A driverless rack carrier needs the long side of its body through which the battery drawer comes out. x runs from the middle of the side, heights from the floor.

- Closes the body between two end skins that start at x = ±504 and run from 25 to 349 high.
- The drawer's hatch, 355 × 217 and 3 thick, shuts flush in it, centred at x = 0, 215 high.
- Two latch spindles turn in it at x = ±73, 89 high: 5.94 neck, 90 degree head of 9.4, to lie flush.
- A caster swivels at x = 404, 52 inboard of the inner face. Its wheel sweeps a radius of 85, up to 81 high, and must pass out under the side.
- A 25 × 8 bar is welded inside along the top, 335 to 343 high.
- With the drawer out, two rails at x = ±153 each bring 1.9 kN down just below the opening.
- Indoor use, painted with the body. 150 a year.

The side is a flat skin that also ties the frame together, so I cut it from 3 mm S235 plate by laser: it welds well, and its thickness matches the hatch.

The hatch opening is 358 × 220, which leaves a 1.5 mm gap all round. Below it stays a strip 80 mm deep to carry the rails. Above it only 24 mm is left, which is enough because the bar stiffens that edge.

Where the caster's circle crosses the panel it is 2 × √(85² − 52²) = 134 mm wide. The notch is 146 mm wide and 102 mm high, so the wheel clears by 6 mm at each side and 21 mm above. Its corners are rounded. The other end has the same notch.

The latch holes are drilled 6.2 mm and countersunk to 10 mm. The sink is 1.9 mm deep and leaves a 1.1 mm land. A 50 mm hairline is engraved above each notch.

The model, in OpenSCAD:

```openscad
// Hatch side.

$fn = 96;

SKIRT = 25;
WAIST = 349;
PLATE = 3;
TOWER_X = 504;
NOTCH_X = 404;
NOTCH_L = 146;
NOTCH_TOP = 102;
NOTCH_R = 14;
MOUTH_R = 10;
// the hairline over each notch
SEAM_L = 50;
SEAM_W = 0.5;
SEAM_Z = 190;
SEAM_DEPTH = 0.3;
HATCH_L = 358;
HATCH_H = 220;
HATCH_Z = 215;
HATCH_R = 2;
LATCH_XS = [-73, 73];
LATCH_Z = 89;
LATCH_HOLE = 6.2;
LATCH_SINK = 10;
eps = 0.01;

module rounded_rectangle(l, h, r) {
    offset(r = r)
        square([l - 2 * r, h - 2 * r], center = true);
}

// A notch with its mouth rounded out into the skirt.
module notch() {
    rounded_rectangle(NOTCH_L, 2 * NOTCH_TOP, NOTCH_R);
    for (side = [0, 1])
        mirror([side, 0])
            translate([NOTCH_L / 2, SKIRT])
                difference() {
                    translate([-eps, -eps])
                        square(MOUTH_R + eps);
                    translate([MOUTH_R, MOUTH_R])
                        circle(MOUTH_R);
                }
}

// A hole down from z = 0, with a 90 degree countersink.
module drill(d, depth, sink) {
    translate([0, 0, -depth - eps])
        cylinder(h = depth + 2 * eps, d = d);
    translate([0, 0, -(sink - d) / 2])
        cylinder(h = (sink - d) / 2 + eps, r1 = d / 2, r2 = sink / 2 + eps);
}

module side_panel() {
    difference() {
        linear_extrude(PLATE)
            difference() {
                translate([-TOWER_X, SKIRT])
                    square([2 * TOWER_X, WAIST - SKIRT]);
                for (x = [-NOTCH_X, NOTCH_X])
                    translate([x, 0])
                        notch();
            }
        for (x = [-NOTCH_X, NOTCH_X])
            translate([x, SEAM_Z, PLATE - SEAM_DEPTH])
                linear_extrude(SEAM_DEPTH + eps)
                    square([SEAM_L, SEAM_W], center = true);
    }
}

module hatch_side() {
    // drawn flat, then stood up with its outer face to -y
    rotate([90, 0, 0])
        difference() {
            side_panel();
            translate([0, HATCH_Z, -eps])
                linear_extrude(PLATE + 2 * eps)
                    rounded_rectangle(HATCH_L, HATCH_H, HATCH_R);
            for (x = LATCH_XS)
                translate([x, LATCH_Z, PLATE])
                    drill(LATCH_HOLE, PLATE, LATCH_SINK);
        }
}

hatch_side();
```
